This is the moving top of an electric slide. Datum: its front face, the middle plane, and heights over the drive axis.

- Rail 15 x 15 mm, 238 long from x = 1, hangs from height 47 on M4 at x = 19.5 and every 60.
- The carriage on it is 34 wide up to 43.7. Its 47 wide flanges and their screw heads reach 32.2; the fixed housing reaches 29.5.
- Yoke plate in front: 59.4 wide, top at 54, M4 at ±20 / 48.2, 3 mm dowels at ±23 / 40.
- Tools on top: M5 at ±20, x = 16, 41 and 166; 7 mm sleeves at x = 28.5.
- Near flank, height 36.5: magnets 5 x 3 at x = 4.5 and 154.5, M3 at 193.5 and 223.5.
- The table moves 150 forward. With it fully back, a fixed air fitting, 14 across flats, stands at x = 210.5, 18 to the far side.

Load: 98 N, 62 mm ahead of the front face. With the table fully forward, the carriage's grip starts 173.5 behind that face. 3,000 a year.

The load bends the table like a cantilever: 98 N x 0.2355 m = 23 N m where the carriage grips. An inverted channel gives depth beside the carriage. Its section is constant, so I extrude it in 6063-T6, then mill and anodise it.

- The channel is 36 wide and reaches 44.5, which clears the carriage by 1 mm at the sides and 0.8 above. A 48.5 wide step up to 33 clears flanges and screws.
- This leaves walls 11.7 thick and a roof of 9.5. With about 31,000 mm⁴ the front sags some 0.12 mm. The stress is about 11 MPa, and up to 16 MPa where the rear corner is cut back.
- The rail's groove is milled 15.3 wide. The rail lies against the near shoulder and stands 0.3 clear of the other.
- The top is extruded at 54.2 and skimmed to 54 over its whole 239.5 mm, flush with the yoke plate. If only the first 57 mm were skimmed, the top would stand 0.2 higher at x = 166, and a flat tool that is screwed down both there and in front would not seat.
- The far rear corner is cut back to 8.5 from the middle, as the fitting's corners reach 9.9.

The model, in build123d:

```python
"""Table."""

import math
from collections import namedtuple
from build123d import *

STROKE = 150
EDGE_R = 0.5  # corners of the extruded sections
PITCH = {2.5: 0.45, 3: 0.5, 4: 0.7, 5: 0.8, 6: 1}  # ISO 261 coarse
TAP_DRILL = {2.5: 2.05, 3: 2.5, 4: 3.3, 5: 4.2, 6: 5}
DRILL_POINT = 140
Bore = namedtuple("Bore", "kind d depth seat lead through", defaults=(None, 0, False))
YOKE_W = 59.4
TOP, FLANK_FROM, FLANK_IN = 54, 45, 2  # yoke and table share the top face and the curved flanks
SLEEVE_D, SLEEVE_DEEP = 7, 1.6  # H7 seats for 7 mm centring sleeves
MOUNT_ACROSS, MOUNT_ALONG = 40, 25
YOKE_SCREWS = [(s * 20, 48.2) for s in (1, -1)]
DOWELS = [(s * 23, 40) for s in (1, -1)]
SLEEVE_SEAT = Bore("flat", SLEEVE_D, SLEEVE_DEEP, lead=0.2)
TABLE_L, TABLE_BOTTOM = 239.5, 31
CHANNEL_W, CHANNEL_TOP = 36, 44.5
FLANGE_WAY_W, FLANGE_WAY_TOP = 48.5, 33  # clears the carriage's flanges and screws
RAIL_SEAT = 47
CUTBACK_X, CUTBACK_Y, CUTBACK_ANGLE, CUTBACK_R = 194, 8.5, 20, 10
TABLE_FIRST = 16
SKIM = 0.2  # the extruded top is skimmed over its whole length, flush with the yoke, so that a flat tool seats on all the threads
TABLE_THREADS = [(TABLE_FIRST + x, s * MOUNT_ACROSS / 2) for x in (0, MOUNT_ALONG) for s in (1, -1)]
TABLE_REAR_THREADS = [(TABLE_FIRST + STROKE, s * MOUNT_ACROSS / 2) for s in (1, -1)]
TABLE_SEATS = [(TABLE_FIRST + MOUNT_ALONG / 2, s * MOUNT_ACROSS / 2) for s in (1, -1)]
RAIL_FIRST, RAIL_PITCH = 19.5, 60
RAIL_SCREWS = [RAIL_FIRST + k * RAIL_PITCH for k in range(4)]
FLANK_HOLES_V = 36.5
MAGNET_XS, LUG_XS = (4.5, 4.5 + STROKE), (193.5, 223.5)
MAGNET_T = 3
TABLE_THREAD = Bore("tap", 5, 7.5, lead=0.3)
RAIL_THREAD = Bore("tap", 4, TOP - RAIL_SEAT, through=True)
TABLE_END_THREAD = Bore("tap", 4, 10)
TABLE_DOWEL_HOLE = Bore("ream", 2.98, 6, lead=0.3)
MAGNET_POCKET = Bore("flat", 5.1, MAGNET_T)
LUG_THREAD = Bore("tap", 3, 6)
RAIL_W = 15
RAIL_H = 15
DATUM_PLAY = 0.3  # rail and carriage each lie against a shoulder on the near side, and the far side stands clear
RAIL_SEAT_W = RAIL_W + DATUM_PLAY


def half_section(points, plane=Plane.XY):
    """Half the section of a round piece: (x, radius), or (radius, z) on Plane.XZ."""
    with BuildSketch(plane) as half:
        with BuildLine():
            Polyline(*points, close=True)
        make_face()
    return half.sketch


def drilled_depth(hole):
    """How far the drill's full diameter goes: past a blind thread by two pitches, past a reamer by 1."""
    return hole.depth + (0 if hole.through else {"tap": 2 * PITCH.get(hole.d, 0), "ream": 1}.get(hole.kind, 0))


def drill_size(hole):
    return {"tap": TAP_DRILL.get(hole.d), "ream": round(hole.d - 0.2, 1)}.get(hole.kind, hole.d)


def point_length(d):
    return d / 2 / math.tan(math.radians(DRILL_POINT / 2))


def cut_holes(hole, places, outward):
    """Sinks the hole into the part at each place; outward is the normal of the face that it enters."""
    mouth, core, end = (hole.seat or (hole.d,))[0] / 2, drill_size(hole), drilled_depth(hole)
    wall = [(0, 0), (mouth + hole.lead, 0)] + [(mouth, -hole.lead)] * bool(hole.lead)
    if hole.seat:
        wall += [(mouth, -hole.seat[1]), (hole.d / 2, -hole.seat[1])]
    wall += [(hole.d / 2, -hole.depth)]
    if end > hole.depth:
        wall += [(core / 2, -hole.depth), (core / 2, -end)]
    wall += [(0, -end - (0 if hole.through or hole.kind == "flat" else point_length(core)))]
    cutter = Solid.revolve(half_section(wall, Plane.XZ).face(), 360, Axis.Z)
    with Locations(*[Plane(at, z_dir=outward) for at in places]):
        add(cutter, mode=Mode.SUBTRACT)


def on_end(x, spots):
    return [(x, y, v) for y, v in spots]


def on_level(z, spots):
    return [(x, y, z) for x, y in spots]


def flanked_section(bottom):
    """The outline that yoke and table share."""
    side = YOKE_W / 2
    with BuildSketch() as outline:
        with BuildLine():
            Polyline((0, bottom), (side, bottom), (side, FLANK_FROM))
            TangentArc((side, FLANK_FROM), (side - FLANK_IN, TOP), tangent=(0, 1))
            Line((side - FLANK_IN, TOP), (0, TOP))
            mirror(about=Plane.YZ)
        make_face()
    return outline.sketch


def table_section():
    with BuildSketch() as section:
        add(flanked_section(TABLE_BOTTOM))
        with Locations((0, TOP)):
            Rectangle(YOKE_W - 2 * FLANK_IN, SKIM, align=(Align.CENTER, Align.MIN))
        for width, top in ((CHANNEL_W, CHANNEL_TOP), (FLANGE_WAY_W, FLANGE_WAY_TOP)):
            Rectangle(width, 2 * top, mode=Mode.SUBTRACT)
        fillet([p for p in section.vertices() if p.Y < FLANK_FROM - 0.1], EDGE_R)
    return section.sketch


def cutback_outline():
    """The far rear corner that is taken off the table, to clear the air port."""
    far, end = YOKE_W, TABLE_L + YOKE_W
    with BuildSketch() as corner:
        Polygon((CUTBACK_X, CUTBACK_Y), (end, CUTBACK_Y), (end, far), (CUTBACK_X - (far - CUTBACK_Y) * math.tan(math.radians(CUTBACK_ANGLE)), far), align=None)
        fillet(corner.vertices().group_by(Axis.Y)[0].sort_by(Axis.X)[0], CUTBACK_R)
    return corner.sketch


with BuildPart() as table:
    extrude(Plane.YZ * table_section(), amount=TABLE_L, dir=(1, 0, 0))
    with Locations((0, DATUM_PLAY / 2, RAIL_SEAT)):
        Box(TABLE_L, RAIL_SEAT_W, RAIL_H, align=(Align.MIN, Align.CENTER, Align.MAX), mode=Mode.SUBTRACT)
    with Locations((0, 0, TOP)):
        Box(TABLE_L, YOKE_W, SKIM, align=(Align.MIN, Align.CENTER, Align.MIN), mode=Mode.SUBTRACT)
    extrude(cutback_outline(), amount=TOP + SKIM, dir=(0, 0, 1), mode=Mode.SUBTRACT)
    cut_holes(TABLE_THREAD, on_level(TOP, TABLE_THREADS + TABLE_REAR_THREADS), (0, 0, 1))
    cut_holes(SLEEVE_SEAT, on_level(TOP, TABLE_SEATS), (0, 0, 1))
    cut_holes(RAIL_THREAD, [(x, 0, RAIL_SEAT) for x in RAIL_SCREWS], (0, 0, -1))
    cut_holes(TABLE_END_THREAD, on_end(0, YOKE_SCREWS), (-1, 0, 0))
    cut_holes(TABLE_DOWEL_HOLE, on_end(0, DOWELS), (-1, 0, 0))
    cut_holes(MAGNET_POCKET, [(x, -YOKE_W / 2, FLANK_HOLES_V) for x in MAGNET_XS], (0, -1, 0))
    cut_holes(LUG_THREAD, [(x, -YOKE_W / 2, FLANK_HOLES_V) for x in LUG_XS], (0, -1, 0))

result = table.part
```
